Water for a robot's turret comes up the turning axis through a fixed 12 mm stem. This part turns with the turret around that stem and hands the water to a hose on the turret's back.

Heights are from the top of the turret's foot; y runs back from the axis.
- Stem: closed top at 29.5, water outlet through a cross hole at 18.
- Turret's back wall: 3 mm stainless, outer face at y = 42. The hose end is M10 × 1 male, square to that wall.
- Below, the spindle reaches up to 2. Two screw heads, 7 mm wide, stand at x = ±14.25, y = 24.7 and reach up to 6.
- Half a turn each way at 200 bar, 300 bar proof, without lifting the turret.
- Any leakage must show outside and never run down into the spindle.
- Seals replaceable; 200 a year.

The head must be part of the turret yet run true on the stem. It is milled from 304, welded into the back wall, and bored and grooved after welding.

Two PTFE rotary seals sit 4.5 mm above and below the outlet. Pressure acts equally on both, so nothing pushes the turret up. Guide strips beyond them keep the stem off the 12.2 mm bore. Two 4 mm weep holes lead from there to the back face, and an O-ring at the bottom guards the spindle.

Round the stem the head is 24 mm across. At the 16.9 mm seal grooves 3.5 mm of wall are left, about 59 MPa at 200 bar. The arm to the back wall is 20 mm wide and so passes between the two screw heads with 0.75 mm on each side. It ends flush with the wall, where the M10 × 1 port and its 4 mm waterway start.

The model, in FreeCAD:

```python
"""Pan head."""

import math
import FreeCAD as App
import Part
from FreeCAD import Vector

HOSE_THREAD = (10, 1)
RING_GROOVE, RING_SINK = 2, 2.4  # grooves for 1.5 mm O-rings: width, and twice the depth under the sealed face
POINT, LEAD_IN = 140, 0.4  # drill point; chamfer of milled bores
FEED_BORE = 4
BACK_Y = 42
HEAD_D, HEAD_W, HEAD_ENDS, HEAD_GALLERY, STEM_D = 24, 20, (3, 31), 18, 12  # the pan swivel
WEEP_D = 4


def turned(profile):
    """A solid turned about Z from a profile, (diameter, z) at each corner."""
    points = [Vector(d / 2, 0, z) for d, z in profile]
    face = Part.Face(Part.makePolygon(points + points[:1]))
    return face.revolve(Vector(0, 0, 0), Vector(0, 0, 1), 360)


def point_of(d):
    return d / 2 / math.tan(math.radians(POINT / 2))


def core(d, pitch):
    """The tap drill."""
    return round(d - pitch + 0.001, 1)


def drilled(d, depth):
    """A blind hole, from z = 0 down."""
    return turned([(0, 0), (d, 0), (d, -depth), (0, -depth - point_of(d))])


def tap_room(depth, pitch):
    """How deep the drill goes under a thread."""
    return depth + 1.6 * pitch


def tapped(d, depth, pitch):
    """A blind tapped hole, from z = 0 down."""
    small, deep = core(d, pitch), tap_room(depth, pitch)
    return turned([(0, 0), (d, 0), (d, -depth), (small, -depth), (small, -deep), (0, -deep - point_of(small))])


def facing(origin, normal):
    return App.Placement(Vector(*origin), App.Rotation(Vector(0, 0, 1), Vector(*normal))).toMatrix()


PORT_TAP = 9
SEAL_GROOVE, GUIDE_GROOVE, HEAD_CHAMBER = (STEM_D + 4.9, 2.2), (STEM_D + 3.1, 2.5), (STEM_D + 4, 4.5)  # diameter, width
HEAD_SEALS, HEAD_GUIDES, HEAD_WEEPS = [(HEAD_GALLERY - h, HEAD_GALLERY + h) for h in (4.5, 8.25, 8.5)]
HEAD_BORE, HEAD_RING, HEAD_ROOF, HEAD_BLEND, WEEP_OFFSET, WEEP_L = STEM_D + 0.2, 5.5, 30, 7, -4, 38.5
HEAD_GROOVES = {"O-ring groove": ((STEM_D + RING_SINK, RING_GROOVE), [HEAD_RING]), "guide groove": (GUIDE_GROOVE, HEAD_GUIDES), "seal groove": (SEAL_GROOVE, HEAD_SEALS), "gallery": (HEAD_CHAMBER, [HEAD_GALLERY])}


def head_outline():
    r, side = HEAD_D / 2, HEAD_W / 2
    # centre of the blend between the round end and the straight side
    cx = side + HEAD_BLEND
    cy = math.sqrt((r + HEAD_BLEND) ** 2 - cx ** 2)
    turn = math.atan2(cy, cx)
    mx, my = cx - HEAD_BLEND * math.cos(turn / 2), cy - HEAD_BLEND * math.sin(turn / 2)
    ex, ey = r * math.cos(turn), r * math.sin(turn)

    back_right, back_left = Vector(side, BACK_Y, 0), Vector(-side, BACK_Y, 0)
    side_right, side_left = Vector(side, cy, 0), Vector(-side, cy, 0)
    round_right, round_left = Vector(ex, ey, 0), Vector(-ex, ey, 0)
    curves = [
        Part.LineSegment(back_right, back_left),
        Part.LineSegment(back_left, side_left),
        Part.Arc(side_left, Vector(-mx, my, 0), round_left),
        Part.Arc(round_left, Vector(0, -r, 0), round_right),
        Part.Arc(round_right, Vector(mx, my, 0), side_right),
        Part.LineSegment(side_right, back_right),
    ]
    return Part.Face(Part.Wire([c.toShape() for c in curves]))


head = head_outline().translated(Vector(0, 0, HEAD_ENDS[0])).extrude(Vector(0, 0, HEAD_ENDS[1] - HEAD_ENDS[0]))
head = head.cut(turned([(0, HEAD_ENDS[0]), (HEAD_BORE + 2 * LEAD_IN, HEAD_ENDS[0]), (HEAD_BORE, HEAD_ENDS[0] + LEAD_IN), (HEAD_BORE, HEAD_ROOF), (0, HEAD_ROOF)]))
for (d, width), heights in HEAD_GROOVES.values():
    for height in heights:
        head = head.cut(Part.makeCylinder(d / 2, width, Vector(0, 0, height - width / 2)))

port = facing((0, BACK_Y, HEAD_GALLERY), (0, 1, 0))  # M10 x 1 hose port
head = head.cut(tapped(HOSE_THREAD[0], PORT_TAP, HOSE_THREAD[1]).transformed(port))
head = head.cut(drilled(FEED_BORE, BACK_Y - STEM_D / 2).transformed(port))
for height in HEAD_WEEPS:
    head = head.cut(drilled(WEEP_D, WEEP_L).transformed(facing((WEEP_OFFSET, BACK_Y, height), (0, 1, 0))))

result = head.removeSplitter()
Part.show(result)
```
